An indoor mapping robot's cameras and lidar share this base, and must return to their places after service. From its centre (x right, y forward, mm), two frame rails lie below at x 92 to 125 each side, with M6 screws at (±112, ±125), a locating hole at (−112, 210) and a locating slot along y at (−112, −210). Above it stand a lidar tower on four 16 mm posts with 7.98 mm spigots, 50 square round (0, 27); an inertial unit at its foot, on dowels at (0, 18) and (0, 36); and camera brackets on dowel pairs 50 apart, centred at (0, ±262) and (±82, 0). A computer has feet 90 square at (0, 144). Two 60 mm fans at (±45, −168) draw air from below, and it must leave near (0, 225). Converters, network switch and fuse board are also fixed here, and shell screws come at x ±150. The shell's ends are held by M6 screws, which pass up through rails and base at (±112, ±280), and by M3 keepers at (±80, ±256). A 16 mm cable socket sits at (0, −80). Load 500 N at (0, 27). The shell leaves 328 × 596. Yearly need: 100.

One flat plate under cameras, lidar and inertial unit keeps their places to each other, whatever is taken off the frame. I make it 322 × 590 mm, which clears the shell all round.

At 4 mm thick, 500 N on a 200 mm strip across the 184 mm between the rails gives 43 MPa, far below the strength of 6061-T6. The same 4 mm holds M4 threads, press-in nuts and the dowels' grip.

A laser cuts outline, holes and air slots: five slots under each fan and a row of eleven at the front, where the air leaves. Laser edges are too rough to locate sensors. So the four post seats, 8.02 mm wide and 2 deep, are bored on the mill, and the dowel holes are made in a jig that stands in those seats. They are 0.02 under size, so the pins stay put. Two 6 mm dowels place the plate on the left rail alone, so the distance between the rails doesn't matter.

The part in CadQuery (millimetres):

```python
"""Deck. The datum of all sensors: dowels and the posts' seats place them on it, and two dowels place it on the frame.

The origin lies level with the underside, 232 in front of the plate's centre; +y is forward.
"""

import cadquery as cq

BODY_Y = -232
BAND_L = 600
REAR_Y, FRONT_Y = BODY_Y - BAND_L / 2, BODY_Y + BAND_L / 2
PEDESTAL_Y = -205
PANEL_SCREW_X, PANEL_SCREW_YS = 150, (-420, -190, 46)
KEEPER_AT = (80, 44)
DECK_T, DECK_HALF = 4, 161
RAIL_SCREW_X = 112
NOSE_SCREW_IN = 20
DECK_SCREW_YS, DECK_DOWEL_YS = (BODY_Y - 125, BODY_Y + 125), (BODY_Y - 210, BODY_Y + 210)
NOSE_SCREW_YS = (REAR_Y + NOSE_SCREW_IN, FRONT_Y - NOSE_SCREW_IN)
DOWEL_GRIP = 0.02
EAR = (12, 4)
POST_PITCH = 50
POST_SEAT = (8.02, 2)
BRACKET_SCREWS = [(-40, 24), (40, 24)]
BRACKET_DOWELS = [(-25, 24), (25, 24)]
SENSOR_DOWEL = (4, 8)
DECK_DOWEL = (6, 12)
END_BRACKET_IN, SIDE_BRACKET_X = 14, 106
COMPUTER_AT = (0, -88)
COMPUTER_PITCH = 90
SWITCH, SWITCH_AT = (56, 70, 26), (108, -42)
CONVERTER, CONVERTER_X, CONVERTER_Y = (56, 56, 28), 50, -335
FUSE_BOARD, FUSE_BOARD_AT = (60, 90), (-104, -42)
IMU_PITCH = 20
IMU_DOWELS = [(0, -9), (0, 9)]
FAN_PITCH = 50
FAN_X = 45
FAN_Y = -400
RISER_AT = (0, -312)
ROUND_SOCKET = (16, 9, 18)
CLEAR = {3: 3.4, 4: 4.5, 5: 5.5, 6: 6.6, 8: 9}
CLINCH = {4: (5.4, 7.9, 2), 5: (6.4, 8.7, 2), 6: (8.7, 11, 4)}  # shank, body and height of a self-clinching nut
STANDOFF_D = 4.2
SIDES = (-1, 1)


def grid(w, h, at=(0, 0)):
    """The four corners of a hole pattern."""
    return [(at[0] + sx * w / 2, at[1] + sy * h / 2) for sx in SIDES for sy in SIDES]


def board_holes(size, at=(0, 0)):
    return grid(size[0] - 10, size[1] - 10, at)


def ear_holes(size, at=(0, 0)):
    """The two screws beside a unit with ears."""
    return [(at[0] + s * (size[0] + EAR[0]) / 2, at[1]) for s in SIDES]


def bracket_holes(points):
    """The holes under the brackets at both ends and both sides."""
    ends = [(x, BODY_Y + s * (BAND_L / 2 - END_BRACKET_IN - y)) for s in SIDES for x, y in points]
    sides = [(s * (SIDE_BRACKET_X - y), BODY_Y + x) for s in SIDES for x, y in points]
    return ends + sides


POSTS = grid(POST_PITCH, POST_PITCH, (0, PEDESTAL_Y))
SWITCH_SCREWS = [(SWITCH_AT[0], SWITCH_AT[1] + s * (SWITCH[1] + EAR[0]) / 2) for s in SIDES]
DECK_UNIT_SCREWS = [*(p for s in SIDES for p in ear_holes(CONVERTER, (s * CONVERTER_X, CONVERTER_Y))), *SWITCH_SCREWS]
FAN_SCREWS = [p for s in SIDES for p in grid(FAN_PITCH, FAN_PITCH, (s * FAN_X, FAN_Y))]
COMPUTER_SCREWS = grid(COMPUTER_PITCH, COMPUTER_PITCH, COMPUTER_AT)
IMU_SCREWS = [(s * IMU_PITCH / 2, PEDESTAL_Y) for s in SIDES]
DECK_SCREWS, NOSE_SCREWS = ([(s * RAIL_SCREW_X, y) for y in ys for s in SIDES] for ys in (DECK_SCREW_YS, NOSE_SCREW_YS))
DECK_DOWELS = [(-RAIL_SCREW_X, y) for y in DECK_DOWEL_YS]
KEEPERS = [(s * KEEPER_AT[0], y) for y in (REAR_Y + KEEPER_AT[1], FRONT_Y - KEEPER_AT[1]) for s in SIDES]
PANEL_SCREWS = [(s * PANEL_SCREW_X, y) for s in SIDES for y in PANEL_SCREW_YS]
BRACKET_FEET = bracket_holes(BRACKET_SCREWS)
SENSOR_DOWELS = [*bracket_holes(BRACKET_DOWELS), *((x, PEDESTAL_Y + y) for x, y in IMU_DOWELS)]

deck = (
    cq.Workplane("XY", origin=(0, BODY_Y, 0))
    .box(2 * DECK_HALF, BAND_L - 10, DECK_T, centered=(True, True, False))
    .edges("|Z").fillet(5)
    .copyWorkplane(cq.Workplane("XY", origin=(0, 0, DECK_T)))
    .pushPoints(NOSE_SCREWS).hole(CLEAR[6])
    .pushPoints(DECK_SCREWS).hole(CLINCH[6][0])
    .pushPoints(PANEL_SCREWS + COMPUTER_SCREWS + FAN_SCREWS).hole(CLEAR[4])
    .pushPoints(POSTS).cboreHole(CLEAR[5], *POST_SEAT)
    .pushPoints(IMU_SCREWS).hole(CLEAR[3])
    .pushPoints(BRACKET_FEET + DECK_UNIT_SCREWS).hole(4)
    .pushPoints(KEEPERS).hole(3)
    .pushPoints(SENSOR_DOWELS).hole(SENSOR_DOWEL[0] - DOWEL_GRIP)
    .pushPoints(DECK_DOWELS).hole(DECK_DOWEL[0] - DOWEL_GRIP)
    .pushPoints(board_holes(FUSE_BOARD, FUSE_BOARD_AT)).hole(STANDOFF_D)
    .pushPoints([RISER_AT]).hole(ROUND_SOCKET[0] + 0.3)
)
for k, length in zip(range(-2, 3), (32, 50, 54, 50, 32)):  # air inlet under each fan
    deck = deck.pushPoints([(s * FAN_X + 11 * k, FAN_Y) for s in SIDES]).slot2D(length, 7, 90).cutBlind(-DECK_T)
deck = deck.pushPoints([(12 * k, -7) for k in range(-5, 6)]).slot2D(36, 7, 90).cutBlind(-DECK_T)  # air outlet at the front

result = deck
```
